Behind a toy robot's smoked visor, each eye has one 3 mm lamp. Design the bright piece round that lamp, so that the eye reads as a ring and not as a single dot.

It sits on a flat black frame; take the frame's front face as zero. The seat is a round recess 17.6 mm across at its foot, inside a rim 3 mm high. In its centre the frame has a hole 8.8 mm across. The lamp stands on the axis and comes up through that hole; its rounded tip ends 2.8 mm ahead of the face. The visor leaves 5 mm free ahead of the face.

The piece carries no load, is never touched, and sees only indoor temperatures. Two go into each toy: 200,000 a year.

Nothing touches this piece, so looks decide. Polystyrene moulds with a glossy surface and is stiff enough; its brittleness matters little behind a visor. It must be a milky grade. The lamp's tip lies below the dome's top, so none of its light falls straight on the front of the piece, and in an opaque plastic the lit eye would still be a single dot. A milky dome glows with what the lamp sheds sideways into the pocket; the lamp needs a diffusing lens for that, as a clear one throws nearly all its light ahead. Its tip still shows bare in the hole, far brighter than the dome, so whether the lit eye reads as a ring is open: light a printed milky sample behind the visor before the mould is cut. If the dot drowns the ring, a dab of opaque white paint on the lamp's tip hides it and turns its light back into the pocket.

The base is a ring 17.4 mm across and 1.2 mm thick, which drops into the 17.6 mm recess and is cemented there. A dome rises to 3.5 mm round the lamp. Its 3.4 mm hole leaves 0.2 mm round the lamp, whose tip enters it by 0.5 mm and stays 0.7 mm below the top.

Under the dome a pocket, 8.8 mm wide at the back, matches the frame's hole and keeps the wall thin, so the dome doesn't sink. Round the dome stand 16 small tapered studs, 1.9 mm across and 1.2 mm high, which catch the room's light as separate points; the lamp's own light reaches them only through the plastic.

Everything tapers or steps one way from the back face, so a plain two-part mould makes it.

CAD program (build123d, mm):

```python
"""Eye reflector. A dome round the lamp, in a ring of studs."""

from build123d import *

RIB = 1.2
REFLECTOR_R = 10.1
REFLECTOR_POCKET_R = 4.4
LED_D = 3

r, pocket, lamp = REFLECTOR_R - 1.4, REFLECTOR_POCKET_R, LED_D / 2 + 0.2
with BuildPart() as reflector:
    with BuildSketch(Plane.XZ):
        Polygon((pocket, 0), (r, 0), (r, RIB), (pocket + 1.2, RIB), (pocket + 0.8, 2.3), (3.8, 3.5), (lamp, 3.5), (lamp, 2.3), (3.1, 2.3),
            (pocket - 0.3, 1.5), align=None)
    revolve(axis=Axis.Z)
    with BuildSketch(Plane.XY.offset(RIB)):
        with PolarLocations(r - 1.2, 16):
            Circle(0.95)
    extrude(amount=1.2, taper=10)

result = reflector.part
```
